This is the outlet duct and pull handle of a plug-in fan module. Datum: air axis, with x from the fans' outlet face; levers lie at ±z.

- Front face at x = 7.15 clamps a 0.15 mm screen and a spacer. Locate both in their 5.2 mm holes at (y, z) = (16, 16) and (-16, -16), 1.7 deep in the spacer.
- 3 mm thread-forming screws on a 32 square end at x = 17 (y = 16) and 19 (y = -16).
- Stay within 39.5 square up to x = 18.
- Spring leaves 13.6 wide flex from z = ±15.8 outward, and bend in 3.1.
- Each lever, 13 wide, hooks on a 2 mm bar at x = 50, z = 3.9, and rocks at x = 53, z = 4.9. It stops on a 17° face at x = 24.5, z = 11.8, and returns to ledges at x = 18.3, z = 18.4.

Pull 40 N, on the grip or through both levers; push 40 N on the grip. Air 55 °C; V-0; 200,000 a year.

Duct, handle and lever seats all carry the same 40 N, so I make them one piece: PC-ABS V0, injection moulded, tough enough for a handle.

The duct is 39 mm square with 1.7 mm walls at the front, drafted 0.6°. A pocket 15 mm wide on each lever side gives the leaf room. The pockets' floors run on as two legs, 2.0 mm thick at 17°, which meet in the grip, so a pull loads them mainly in tension.

A slot 5.2 mm wide through the grip takes the hooks and leaves a bar on each side. Beside the slot each leg keeps about 7 mm²: 20.9 N gives 3 MPa. A push puts the legs in compression: even if each were only 3.7 mm wide over its whole 29 mm and hinged at both ends, it would buckle at π² x 2000 x 2.5 / 29² = 59 N, with E = 2000 MPa. The bar sees at most 20 x 5.2 / 4 / 0.785 = 33 MPa if the levers take the pull.

Hollow dowels stand 1.5 mm proud round two screw holes and pass the screen. Behind the leaves' roots the front face is set back 0.5 mm, so that they can tilt.

The model, in CadQuery:

```python
"""Housing. Duct with a pocket for each latch; the pockets' floors run on as legs that meet in the grip."""

import cadquery as cq
from math import radians, sqrt, tan

DRAFT, PLAY = 0.6, 0.2
SLOPE = tan(radians(DRAFT))
FAN = 40
HOLES = 32
DOWEL_D, DOWEL_BORE, DOWEL_L = 5, 3.2, 1.5
SPACER_L = 7
SHIELD_T = 0.15
LEAF_ROOT = 15.8
LEAF_ROOM = 0.5
DUCT_X = SPACER_L + SHIELD_T
DUCT, DUCT_R, WALL, MOUTH_X, MOUTH_BOW = 39, 2.5, 1.5, 18.5, 3
THROAT_R, THROAT_X, FUNNEL_R, PILOT_D = 19.3, 11.5, 26, 2.5
POCKET_W, LEG_W, LEG_ANGLE, LEG_T, LEG_X, LEG_ROOT_R = 15, 9.4, 17, 2.1, 19, 2
GRIP_X, GRIP_END, GRIP_H, CROTCH_X, EDGE_R = 47, 56, 4.9, 51.8, 0.6
SLOT_X, SLOT_END, SLOT_W = 42.8, 53.6, 5.2
BAR_X, BAR_D = 50, 2
BAR_Z = GRIP_H - BAR_D / 2
LEDGE_X, LEDGE_Z, LEDGE_L, LEDGE_T = 18.3, 18.4, 2.4, 1
LEVER_W = 13
CORNERS = [(y * HOLES / 2, z * HOLES / 2) for y in (1, -1) for z in (1, -1)]
DIAGONAL = CORNERS[::3]

# rear is the front face, which clamps the screen
rear, depth = cq.Workplane("YZ", origin=(DUCT_X, 0, 0)), MOUTH_X + MOUTH_BOW - DUCT_X + 1


def leg(x):
    """Height of a leg's outer face above the axis."""
    return GRIP_H + (GRIP_X - x) * tan(radians(LEG_ANGLE))


def dowel():
    """Stands on z = 0"""
    return (
        cq.Workplane("XY")
        .circle(DOWEL_D / 2)
        .extrude(DOWEL_L)
        .faces(">Z")
        .edges()
        .chamfer(0.3)
        .faces(">Z")
        .workplane()
        .hole(DOWEL_BORE)
    )


def behind_ledges():
    """Room between the front face and the ledges, where the levers' lugs drop in, and a recess behind the leaves' roots"""
    length = LEDGE_X - DUCT_X
    grow = 2 * SLOPE * length
    ledge_z, root_z = LEDGE_Z + FAN / 20, LEAF_ROOT + FAN / 20
    return (
        rear.pushPoints([(0, ledge_z), (0, -ledge_z)])
        .rect(POCKET_W + 0.3 + grow, FAN / 10 + grow)
        .extrude(length, taper=DRAFT)
        .pushPoints([(0, root_z), (0, -root_z)])
        .rect(POCKET_W + 0.3, FAN / 10)
        .extrude(LEAF_ROOM)
    )


def rounded_square(size, radius):
    return cq.Sketch().rect(size, size).vertices().fillet(radius)


def pockets(grow=0, sunk=0):
    """Both pockets, or with grow and sunk the walls around them"""
    ends = []
    for x, spread in ((0, 0), (depth, SLOPE * depth * (-1 if grow else 1))):
        half, top = POCKET_W / 2 + grow + spread, DUCT / 2 + (-1 if grow else 1)
        floor = leg(DUCT_X + x) - sunk
        end = (
            cq.Sketch()
            .polygon([(-half, floor), (half, floor), (half, top), (-half, top), (-half, floor)])
            .vertices("<Y")
            .fillet(0.8 + grow * 0.6)
        )
        ends.append(end.moved(cq.Location(cq.Vector(0, 0, x))))
    return rear.placeSketch(*ends).loft().mirror("XY", union=True)


bore_w, bore_grow = DUCT - 2 * WALL - 0.4, SLOPE * depth
funnel = (
    cq.Workplane("XY")
    .polyline([(DUCT_X, 0), (DUCT_X, THROAT_R), (THROAT_X, THROAT_R + 0.1), (MOUTH_X, FUNNEL_R), (GRIP_X, FUNNEL_R), (GRIP_X, 0)])
    .close()
    .revolve(360, (0, 0, 0), (1, 0, 0))
)
bore = (
    rear.placeSketch(
        rounded_square(bore_w, 1),
        rounded_square(bore_w + 2 * bore_grow, 1 + bore_grow).moved(cq.Location(cq.Vector(0, 0, depth))),
    )
    .loft()
    .intersect(funnel)
)

# bowed mouth
mouth = (
    cq.Workplane("XY", origin=(0, 0, -FAN))
    .moveTo(MOUTH_X, -FAN / 2)
    .threePointArc((MOUTH_X + MOUTH_BOW, 0), (MOUTH_X, FAN / 2))
    .lineTo(0, FAN / 2)
    .lineTo(0, -FAN / 2)
    .close()
    .extrude(2 * FAN)
)
duct = (
    rear.placeSketch(rounded_square(DUCT, DUCT_R))
    .extrude(depth, taper=DRAFT)
    .cut(bore)
    .union(pockets(WALL + 0.2, LEG_T))
    .cut(pockets())
    .intersect(mouth)
)
duct = duct.faces("%CYLINDER").faces(">X").edges().fillet(0.5)
# the pockets' floors end short of the mouth
duct = duct.cut(
    cq.Workplane("XY", origin=(LEG_X, 0, 0)).box(FAN, DUCT / 2, 2 * (leg(LEG_X) + 1), centered=(False, True, True))
)

root, spread = LEG_X - 1, LEG_W / 2 + LEG_ROOT_R + 0.05
upper = [
    (CROTCH_X, GRIP_H - LEG_T - (CROTCH_X - GRIP_X) * tan(radians(LEG_ANGLE))),
    (root, leg(root) - LEG_T),
    (root, leg(root)),
    (GRIP_X, GRIP_H),
    (GRIP_END, GRIP_H),
]
side = (
    cq.Sketch()
    .polygon(upper + [(x, -z) for x, z in upper[::-1]] + upper[:1])
    .vertices(">>X[-1] or >>X[-2]")
    .fillet(1)
    .reset()
    .vertices(">>X[1]")
    .fillet(10)
    .reset()
)
half = [(root, spread), (LEG_X, spread), (LEG_X, LEG_W / 2), (GRIP_END + 1, LEG_W / 2 - SLOPE * (GRIP_END - LEG_X))]
plan = (
    cq.Sketch()
    .polygon(half + [(x, -y) for x, y in half[::-1]] + half[:1])
    .vertices(">>Y[1] or >>Y[-2]")
    .fillet(LEG_ROOT_R)
    .reset()
)
handle = (
    cq.Workplane("XZ", origin=(0, LEG_W, 0))
    .placeSketch(side)
    .extrude(2 * LEG_W)
    .intersect(cq.Workplane("XY", origin=(0, 0, -FAN)).placeSketch(plan).extrude(2 * FAN))
)
# edges of the cheeks, without the upright seams at the legs' roots
handle = (
    handle.edges("not |Y")
    .filter(lambda e: e.Center().x > LEG_X + 0.1 and (e.Center().x > GRIP_X or e.BoundingBox().xlen > 0.1))
    .fillet(EDGE_R)
)

# takes the levers' hooks, and leaves a bar on each side
bar_r = BAR_D / 2
bar = (
    cq.Workplane("XZ", origin=(0, SLOT_W, 0))
    .moveTo(BAR_X, BAR_Z - bar_r)
    .lineTo(BAR_X + bar_r, BAR_Z - bar_r)
    .lineTo(BAR_X + bar_r, BAR_Z)
    .threePointArc((BAR_X - bar_r * sqrt(0.5), BAR_Z + bar_r * sqrt(0.5)), (BAR_X, BAR_Z - bar_r))
    .close()
    .extrude(2 * SLOT_W)
)
slot = (
    cq.Workplane("YZ", origin=(SLOT_X, 0, 0))
    .rect(SLOT_W, FAN / 2)
    .extrude(SLOT_END - SLOT_X, taper=DRAFT)
    .cut(bar)
    .cut(bar.mirror("XY"))
)

# ledges that end the levers' return
ledges = (
    cq.Workplane("YZ", origin=(LEDGE_X, 0, 0))
    .rarray(LEVER_W + 2 * PLAY + WALL, 2 * LEDGE_Z + LEDGE_T, 2, 2)
    .rect(WALL, LEDGE_T)
    .extrude(LEDGE_L)
)
pilots = rear.pushPoints(CORNERS).circle(PILOT_D / 2).extrude(depth, taper=DRAFT)
# lead-in for the screws
lead_ins = rear.pushPoints(CORNERS).circle(DOWEL_BORE / 2).extrude(1, taper=30)

housing = duct.union(handle).cut(slot).cut(behind_ledges()).union(ledges).cut(pilots).cut(lead_ins)
for y, z in DIAGONAL:
    housing = housing.union(dowel().rotate((0, 0, 0), (0, 1, 0), -90).translate((DUCT_X, y, z)))

result = housing
```
